A glowing line runs round the body of an indoor robot, between drum and upper shell. It is made of two equal halves, and this part is one of them.

Measured from the robot's axis and from the steel plate on which the ring lies:
- The plate has M3 threads on a 242 mm radius, at 30°, 90° and 150° from the parting line.
- The LED strip stands inside, 227 mm from the axis and 1 to 9 mm up, and shines outward.
- The steel shell above starts 11 mm up, has a 250 mm outer radius and rests on its own supports. The ring should end flush with it.
- Single LEDs must not show.
- Allow for a temperature change of 20 °C.

With two in each robot, 400 halves are needed a year.

The ring carries nothing; it only has to spread light. Opal acrylic does that, and a flat piece can be laser-cut from 10 mm sheet without a tool. The sheet's thickness becomes the height of the line and leaves 1 mm under the shell. Cast sheet sold as 10 mm may measure up to 11.4 mm, though, and would lift the shell, so the order limits it to 10.5 mm. Half rings also nest in one another on the sheet, where whole rings would waste their middles.

The outer radius is 250 mm, flush with the shell. The inner one is 235 mm, which leaves 8 mm of air in front of the LEDs. Together with 15 mm of opal material that blurs the single points.

Acrylic grows more than steel. Between the outer screws, 419 mm apart, 20 °C makes a difference of about 0.5 mm. I drill the holes 4 mm for M3 screws, so each has 0.5 mm of play all round. A gap of 0.3 mm is left between the halves, but 20 °C of warming can close it: between their middle screws, 484 mm apart, the difference is 0.56 mm. The halves then push each other 0.13 mm outward, which the holes allow if the screws are only lightly tightened.

With square ends, the open gap would be a straight slit without opal material, and an LED behind it would show. The ends are therefore stepped. At one end the outer half of the ring's width runs on by 10 mm, and at the other it is cut back as much, so two equal halves overlap at both joints. No straight way is left through the gap, and at least 7 mm of opal acrylic lies across it everywhere. The joint may still show as a fine line, but not as an LED. The step's long sides lie along the way in which the halves push each other, so they don't hinder it. The laser cuts the steps with the outline, and no further piece is needed.

CAD program (FreeCAD, mm):

```python
"""Light ring."""

import math

import FreeCAD as App
import Part
from FreeCAD import Vector

RADIUS = 250
SEAM = 0.3
RING_H = 10  # the sheet may measure 10.5 at most, or the ring lifts the shell
RING_IN = 235
RING_LAP = 10  # the halves overlap by this, so that no LED shows through the gap
RING_SCREW_R = 242
RING_SCREW_TURNS = (30, 90, 150)
UP = Vector(0, 0, 1)


def polar(radius, turns):
    return [Vector(radius * math.cos(math.radians(a)), radius * math.sin(math.radians(a)), 0) for a in turns]


def half_ring(outer, inner):
    """Its ends are stepped, so that a second one, turned by 180 degrees, overlaps it at both joints."""
    middle, play = (outer + inner) / 2, SEAM / 2
    low, high = play - RING_LAP, play + RING_LAP

    outer_right = Vector(math.sqrt(outer**2 - low**2), low, 0)
    outer_left = Vector(-math.sqrt(outer**2 - high**2), high, 0)
    inner_x = math.sqrt(inner**2 - play**2)
    inner_left = Vector(-inner_x, play, 0)
    inner_right = Vector(inner_x, play, 0)

    outer_arc = Part.Arc(outer_right, Vector(0, outer, 0), outer_left).toShape()
    left_step = Part.makePolygon([outer_left, Vector(play - middle, high, 0), Vector(play - middle, play, 0), inner_left])
    inner_arc = Part.Arc(inner_left, Vector(0, inner, 0), inner_right).toShape()
    right_step = Part.makePolygon([inner_right, Vector(middle + play, play, 0), Vector(middle + play, low, 0), outer_right])
    return Part.Face(Part.Wire([outer_arc] + left_step.Edges + [inner_arc] + right_step.Edges))


ring = half_ring(RADIUS, RING_IN).extrude(UP * RING_H)
holes = [Part.makeCylinder(2, RING_H, p, UP) for p in polar(RING_SCREW_R, RING_SCREW_TURNS)]

result = ring.cut(holes)
Part.show(result)
```
